A robot vacuum cleaner has a start key and a home key on its deck. This part carries the finger's push down to the circuit board and lets the board's lights show.

Heights are from the board's upper face:
- Two push switches, 1.5 mm high, each with a light, lie 9 mm either side of the centre.
- The deck's underside is at 3.9 mm and its top at 7.4 mm. It has an 11.6 mm hole over each switch.
- A lid above the deck has its top at 10.4 mm; the keys must not stand above it. They stand in a round-ended opening in the lid, 32 × 14 mm, centred between the switches.
- The board is 56 × 18 mm and is screwed up to two deck posts, 4.8 mm across, 23 mm either side of the centre.
- Dust and splashes must not reach the switches.
- Fingertip loads, indoors.
- 100,000 a year.

Two keys that must move, seal and pass light suggest one flexible piece, so I press both in clear silicone as a single mat. The mat is 36 × 17 mm, which fits between the posts. Its rim is 4.5 mm high in a gap of 3.9 mm, so screwing up the board squeezes it by 0.6 mm. That seals the switches and holds the mat without any fastener.

Inside the rim the mat is hollowed to a 1 mm web, which flexes around each key. The keys are 11 mm across, leaving 0.3 mm all round in the deck's holes, and end 0.3 mm below the lid's top. Under each key a 3 mm pin stops 0.25 mm above its switch, so the squeezed mat doesn't hold the switch down. The shape parts at the foot and needs no slides.

The model, in CadQuery:

```python
"""Button pad. Start and home keys on one translucent mat, whose rim is squeezed onto the board.
The board's upper face is at z = 69.6, and x and y start at the mat's centre; the mat is drawn unsqueezed."""

import cadquery as cq

DECK_T = 3.5
DECK = 77
TOP = 80
BOARD_T = 1.6
BUTTON_AT = (0, -138, 68)
BUTTON_X = 9

MAT_FOOT = BUTTON_AT[2] + BOARD_T - 0.6

foot, top = MAT_FOOT, DECK - DECK_T

mat = (
    cq.Workplane("XY", origin=(0, 0, foot))
    .rect(2 * (BUTTON_X + 9), 2 * 8.5)
    .extrude(top - foot)
    .edges("|Z")
    .fillet(3)
)
button = (
    cq.Workplane("XZ", origin=(BUTTON_X, 0, 0))
    .polyline([(0, top), (5.5, top), (5.4, TOP - 0.3), (0, TOP - 0.3)])
    .close()
    .revolve(360, (0, 0, 0), (0, 1, 0))
    .faces(">Z")
    .edges()
    .fillet(0.8)
)
hollow = (
    cq.Workplane("XY", origin=(0, 0, foot))
    .rect(2 * (BUTTON_X + 7.7), 2 * 7.2)
    .extrude(top - 1 - foot)
    .edges("|Z")
    .fillet(2)
)
pins = (
    cq.Workplane("XY", origin=(0, 0, BUTTON_AT[2] + BOARD_T + 1.75))
    .pushPoints([(-BUTTON_X, 0), (BUTTON_X, 0)])
    .circle(3 / 2)
    .extrude(top - 0.5 - (BUTTON_AT[2] + BOARD_T + 1.75))
)

result = mat.union(button).union(button.mirror("YZ")).cut(hollow).union(pins)
```
